Design the large gear of a first reduction stage, 200 a year. Zero is the top of the shaft's upper bearing, on which the gear rests; up is positive.

Its pinion has 19 teeth, module 2.5, 20° pressure angle, right-hand helix 13.29°, and runs 140 mm away, from +22 to +52. The ratio is 4.74. Pinion torque is 20 N m, peak 50, both directions, at 3,105 rpm.

The shaft offers a 29.5 mm pilot up to +9, an involute spline of module 1 with 26 teeth from +20 to +35, and an M20 x 1.5 thread from +38 to +51. A bearing flange, 106 mm across, reaches +22.5. The room is 240 mm across, its ceiling at +54, with one rib down to +51 beyond radius 70. Two bosses, 24 mm wide, hang from the ceiling to +41, 70 mm from the gear's axis. The gear dips into oil, which must drain off it.

Ratio and pinion fix 90 teeth with a left-hand helix, 236 mm over the tips. 16MnCr5 is turned, hobbed, case-hardened and ground, so the flanks are hard and the core tough.

The rim starts at +24, 1.5 mm above the flange, and is 24 mm wide. The pinion overlaps it on both sides, so small height errors don't shorten the contact.

The two bosses would hit a solid disc. So the gear is dished on top to a 12 mm web, out to radius 100, which leaves them 5 mm. The shaft's nut and washer sit in the same dish. Six 40 mm holes drain it and save weight.

A 44 mm hub reaches down to the bearing. Its lower bore centres on the pilot; the upper part is broached for the spline. At peak, 237 N m at 13 mm radius is 18.2 kN, shared by 26 teeth of 1.75 x 15 mm: 27 MPa if all carry.

The model, in CadQuery:

```python
"""Helical gear. Left-handed; origin on the underside of its rim."""

import math
import cadquery as cq

PRESSURE_ANGLE, BACKLASH = 20, 0.15  # hobbed off each wheel; the helical pair's centres may close by 0.4, and the play in the two wheels' mountings lets them close by 0.17
GEAR_MODULE, MOTOR_TEETH, GEAR_TEETH, SHAFT_Y = 2.5, 19, 90, 140  # first stage, helical
HELIX = math.degrees(math.acos(GEAR_MODULE * (MOTOR_TEETH + GEAR_TEETH) / 2 / SHAFT_Y))
GEAR_SPLINE = (1, 26)
SPLINE_PLAY = 0.05
UPPER_CONE_TOP = 221
GEAR_BORE = 29.5
GEAR_HUB, GEAR_W, GEAR_WEB, GEAR_DISH_R = 24, 24, 12, 100
GEAR_SPLINE_Z = 241
WEB_HOLES, WEB_HOLE_D, WEB_HOLE_R = 6, 40, 62  # they drain the dish, and open it to the oil as it grows


def polar(r, degrees):
    return r * math.cos(math.radians(degrees)), r * math.sin(math.radians(degrees))


def involute(a):
    return math.tan(a) - a


def pitch_radius(module, teeth, helix=0):
    return module * teeth / 2 / math.cos(math.radians(helix))


def twist(module, teeth, helix, width):
    """Degrees through which a helical tooth turns over a width."""
    return math.degrees(width * math.tan(math.radians(helix)) / pitch_radius(module, teeth, helix))


def toothed(module, teeth, width, helix, backlash=BACKLASH):
    """A blank with involute teeth; one tooth starts on +x."""
    r = pitch_radius(module, teeth, helix)
    angle = math.atan(math.tan(math.radians(PRESSURE_ANGLE)) / math.cos(math.radians(helix)))
    base, root, tip = r * math.cos(angle), r - 1.25 * module, r + module

    def half(at):
        return math.degrees(math.pi / 2 / teeth - backlash / 2 / r + involute(angle) - involute(math.acos(base / at)))

    radii = [root + (tip - root) * (k / 4) ** 1.5 for k in range(5)]
    flank = [(at, half(at)) for at in radii]
    profile = cq.Workplane("XY").moveTo(*polar(root, -half(root)))
    for k in range(teeth):
        mid = 360 * k / teeth
        profile = (
            profile
            .spline([polar(at, mid - turn) for at, turn in flank[1:]], includeCurrent=True)
            .threePointArc(polar(tip, mid), polar(tip, mid + half(tip)))
            .spline([polar(at, mid + turn) for at, turn in flank[-2::-1]], includeCurrent=True)
            .threePointArc(polar(root, mid + 180 / teeth), polar(root, mid + 360 / teeth - half(root)))
        )
    return profile.close().twistExtrude(width, twist(module, teeth, helix, width))


def spline_way(spline):
    """The corners of the broached hole that takes a splined shaft."""
    (module, teeth), angle = spline, math.radians(PRESSURE_ANGLE)
    r = pitch_radius(module, teeth)

    def half(at):
        return math.degrees(math.pi / 2 / teeth + SPLINE_PLAY / 2 / r + involute(angle) - involute(math.acos(r * math.cos(angle) / at)))

    flank = [(at, half(at)) for at in (r - 0.75 * module, r, r + 1.2 * module)]
    way = [(at, -turn) for at, turn in flank] + flank[::-1]
    return [polar(at, 360 * k / teeth + turn) for k in range(teeth) for at, turn in way]


GEAR_HUB_BORE = pitch_radius(*GEAR_SPLINE) - 0.75 * GEAR_SPLINE[0]
GEAR_STEP = GEAR_SPLINE_Z - 1 - UPPER_CONE_TOP - GEAR_HUB  # the hub's bore is plain below it, and splined above

hub = (
    cq.Workplane("XZ")
    .polyline([(0, -GEAR_HUB), (21, -GEAR_HUB), (22, 1 - GEAR_HUB), (22, 0), (0, 0)])
    .close()
    .revolve(360, (0, 0), (0, 1))
)

# the dish above the web, and the stepped bore through the hub
room = (
    cq.Workplane("XZ")
    .polyline([
        (0, GEAR_W),
        (GEAR_DISH_R + 1, GEAR_W),
        (GEAR_DISH_R, GEAR_W - 1),
        (GEAR_DISH_R, GEAR_WEB),
        (GEAR_HUB_BORE, GEAR_WEB),
        (GEAR_HUB_BORE, GEAR_STEP + 0.5),
        (GEAR_HUB_BORE + 0.5, GEAR_STEP),
        (GEAR_BORE / 2, GEAR_STEP),
        (GEAR_BORE / 2, 0.5 - GEAR_HUB),
        (GEAR_BORE / 2 + 0.5, -GEAR_HUB),
        (0, -GEAR_HUB),
    ])
    .close()
    .revolve(360, (0, 0), (0, 1))
)

broach = (
    cq.Workplane("XY", origin=(0, 0, GEAR_STEP))
    .polyline(spline_way(GEAR_SPLINE))
    .close()
    .extrude(GEAR_WEB - GEAR_STEP)
)

web_holes = (
    cq.Workplane("XY")
    .polarArray(WEB_HOLE_R, 0, 360, WEB_HOLES)
    .circle(WEB_HOLE_D / 2)
    .extrude(GEAR_W)
)

result = (
    toothed(GEAR_MODULE, GEAR_TEETH, GEAR_W, -HELIX)
    .union(hub)
    .cut(room)
    .cut(broach)
    .cut(web_holes)
)
```
